The controller in a transfer switch panel's door needs a front that shows its screen and lamps, guides its keys, holds its 400 V board and seals to IP54 at 40 °C, 2,000 a year. From the door's face and its 223x161 cut-out's centre, right/up: 5 mm foam surrounds the cut-out; the 214x152 board's front lies 1.5 behind, with ST2.9 tapping screws at -49/-46, 20/-17, 72/-34, 80/4, 41/45, 81/45 and ±101/±70, and takes plugs from behind along ±63; a 221.8x159.8 rear cover, held by the four corner screws, starts 6 behind, and its four clamps press on the door's back and so draw the front onto the foam. Twelve 17 mm keys, their 18.4x0.8 flanges resting 9 to 9.8 in front and moving 0.3 inward, stand at 61/45, 41/25, 61/25, 81/25, 41/5, 61/5, 90/-24, 90/-44, -69/-34, -29/-34, 5/-34, 34/-34; 3 mm light pipes at -87/-13.5, -69/-22, -49/-31, -29/-22, -11/-13.5, -96/35, -96/28, 56/-21.5, 56/-34, 56/-46.5; the 69x36 screen and its 72x39x1 pane at -24/21; a 0.5 rubber sheet behind the face seals the keys.

So many holes, seats and bosses in one face call for a moulding. I use flame-retardant PC-ABS, because the board behind carries 400 V.

The face is 240 x 178 and 2.5 thick, and laps the cut-out by 8.5 mm all round. A collar passes through the cut-out to meet the rear cover. Outside it a 1.4 mm rib ends 3.4 from the door and squeezes the foam by 32%. The rim stops 1 mm off the door, so the rib does the pressing.

Each key has a 17.4 mm hole with an 18.8 mm recess behind. The flange is 1 mm wider than the hole, so the key can't fall out, and has 0.3 free in front, so the face never holds a switch down. The pane lies flush in a pocket 1 mm deep.

Ten bosses carry the board. Eight ribs touch it near the sockets and take the push when plugs go in.

CAD program (CadQuery, mm):

```python
"""Bezel."""

import cadquery as cq

DRAFT, ROOT, BLEND_R = 0.5, 0.5, 0.8  # of mouldings: the lean of their walls, the radius at the foot of bosses, and that inside walls
BEZEL, BEZEL_R, BEZEL_EDGE, BEZEL_WALL = (240, 178), 5, 2, 2.5
BEZEL_BACK, BEZEL_FRONT = 1, 11
SEAL_RIB = 1.4
SEAL_RIB_OUT = 4
SEAL_RIB_Z = 3.4
BEZEL_INSIDE = BEZEL_FRONT - BEZEL_WALL
COLLAR = (222, 160)
COLLAR_R = 4
COLLAR_WALL = 1.5
COLLAR_BACK = -6
SCREEN, SCREEN_AT = (69, 36), (-24, 21)
PANE = (72, 39)
PANE_THICK = 1
KEY = 17
KEY_TRAVEL = 0.3
KEY_FLANGE = (18.4, 0.8)
KEY_GAP = 0.2
KEY_FLOAT = 0.3  # over each flange, so that the bezel never holds a switch down
KEY_SEAT = BEZEL_INSIDE + KEY_GAP + KEY_TRAVEL + KEY_FLANGE[1]  # pressed home, a flange stays clear of the membrane
KEY_PITCH, CURSOR, KEY_ROW, MODE_KEY_X = 20, (61, 25), -34, 90
GREY_KEYS = [(CURSOR[0] + i * KEY_PITCH, CURSOR[1] + j * KEY_PITCH) for i, j in ((0, 1), (-1, 0), (0, 0), (1, 0), (-1, -1), (0, -1))]
GREY_KEYS += [(MODE_KEY_X, KEY_ROW + side * KEY_PITCH / 2) for side in (1, -1)]
MIMIC = (-49, -22)
WHITE_KEYS = [(MIMIC[0] + side * KEY_PITCH, KEY_ROW) for side in (-1, 1)]
RED_KEYS = [(5, KEY_ROW), (34, KEY_ROW)]
KEYS = GREY_KEYS + WHITE_KEYS + RED_KEYS
LAMP, SOURCE_LAMP, LOAD_LAMP_Y = 3, (38, 8.5), -9
STATUS_LAMP_X, STATUS_LAMP_Y, MODE_LAMP_X, MODE_LAMP_PITCH = -96, (35, 28), 56, 12.5
MIMIC_LAMPS = [(-SOURCE_LAMP[0], SOURCE_LAMP[1]), (-KEY_PITCH, 0), (0, LOAD_LAMP_Y), (KEY_PITCH, 0), SOURCE_LAMP]
LAMPS = [(MIMIC[0] + x, MIMIC[1] + y) for x, y in MIMIC_LAMPS] + [(STATUS_LAMP_X, y) for y in STATUS_LAMP_Y]
LAMPS += [(MODE_LAMP_X, KEY_ROW + row * MODE_LAMP_PITCH) for row in (1, 0, -1)]
BOARD_FRONT = -1.5
BOARD_SCREWS = [(-49, -46), (20, -17), (72, -34), (80, 4), (41, 45), (81, 45)]
CASE_SCREWS = (101, 70)
BEZEL_BOSS = 6
BEZEL_PILOT = 2.3
BOARD_RIB, BOARD_RIBS = (1.4, 8), [-80, -30, 20, 55]  # they bear the push on the plugs


def corners(x, y):
    return [(i * x, j * y) for j in (1, -1) for i in (-1, 1)]


def grown(size, by):
    return size[0] + 2 * by, size[1] + 2 * by


def rectangle(width, height, radius=0):
    shape = cq.Sketch().rect(width, height)
    return shape.vertices().fillet(radius) if radius else shape


def disc(diameter):
    return cq.Sketch().circle(diameter / 2)


def prism(sketch, start, end, at=((0, 0),), draft=0, blend=0):
    """Extrudes a sketch from one level to another at each place, narrowing by the draft as it goes; blend rounds its far end."""
    solid = cq.Workplane("XY").placeSketch(sketch).extrude(abs(end - start), taper=draft)
    if blend:
        solid = solid.edges(">Z").fillet(blend)
    if end < start:
        solid = solid.mirror("XY")
    shape = solid.val()
    places = [cq.Location(cq.Vector(x, y, start)) for x, y in at]
    return cq.Workplane("XY").newObject([shape.moved(place) for place in places])


def foot(width, height):
    """Selects the edges round the foot of a wall that stands on the inside of the bezel."""
    x, y = width / 2 + 0.1, height / 2 + 0.1
    return cq.selectors.BoxSelector((-x, -y, BEZEL_INSIDE - 0.1), (x, y, BEZEL_INSIDE + 0.1), boundingbox=True)


bosses = BOARD_SCREWS + corners(*CASE_SCREWS)
bezel = prism(rectangle(*BEZEL, BEZEL_R), BEZEL_BACK, BEZEL_FRONT, draft=2).edges(">Z").fillet(BEZEL_EDGE)
bezel = bezel.cut(prism(rectangle(*grown(BEZEL, -BEZEL_WALL), BEZEL_R - BEZEL_WALL), BEZEL_BACK, BEZEL_INSIDE, draft=2, blend=BLEND_R))

# Sealing rib, collar through the door and bosses for the board
rib = grown(COLLAR, SEAL_RIB_OUT)
bezel = bezel.union(prism(rectangle(*rib, COLLAR_R), BEZEL_INSIDE, SEAL_RIB_Z, draft=DRAFT))
bezel = bezel.edges(foot(*rib)).fillet(ROOT)
bezel = bezel.cut(
    prism(rectangle(*grown(COLLAR, SEAL_RIB_OUT - SEAL_RIB), COLLAR_R - SEAL_RIB), SEAL_RIB_Z, BEZEL_INSIDE, draft=DRAFT, blend=ROOT)
)
bezel = bezel.union(prism(rectangle(*COLLAR, COLLAR_R), BEZEL_INSIDE, COLLAR_BACK, draft=DRAFT))
bezel = bezel.edges(foot(*COLLAR)).fillet(ROOT)
bezel = bezel.cut(
    prism(rectangle(*grown(COLLAR, -COLLAR_WALL), COLLAR_R - COLLAR_WALL), COLLAR_BACK, BEZEL_INSIDE, draft=DRAFT, blend=ROOT)
)
bezel = bezel.union(prism(disc(BEZEL_BOSS), BEZEL_INSIDE, BOARD_FRONT, bosses, DRAFT))
bezel = (
    bezel.edges("%CIRCLE")
    .filter(lambda e: abs(e.Center().z - BEZEL_INSIDE) < 0.01 and abs(e.radius() - BEZEL_BOSS / 2) < 0.01)
    .fillet(ROOT)
)
bezel = bezel.cut(prism(disc(BEZEL_PILOT), BOARD_FRONT, BEZEL_INSIDE, bosses, DRAFT))
board_ribs = [(x, side * ((COLLAR[1] - BOARD_RIB[1]) / 2 - 1)) for x in BOARD_RIBS for side in (1, -1)]
bezel = bezel.union(prism(rectangle(*BOARD_RIB), BEZEL_INSIDE, BOARD_FRONT, board_ribs, DRAFT))

# Display, keys and lamps
bezel = (
    bezel.cut(prism(rectangle(*SCREEN, 1), BEZEL_INSIDE, BEZEL_FRONT, [SCREEN_AT]))
    .cut(prism(rectangle(*grown(PANE, 0.1), 1), BEZEL_FRONT - PANE_THICK, BEZEL_FRONT, [SCREEN_AT]))
    .cut(prism(disc(KEY + 2 * KEY_GAP), BEZEL_INSIDE, BEZEL_FRONT, KEYS))
    .cut(prism(disc(KEY_FLANGE[0] + 2 * KEY_GAP), BEZEL_INSIDE, KEY_SEAT + KEY_FLOAT, KEYS, blend=KEY_GAP))
    .cut(prism(disc(LAMP), BEZEL_INSIDE, BEZEL_FRONT, LAMPS))
)

result = bezel
```
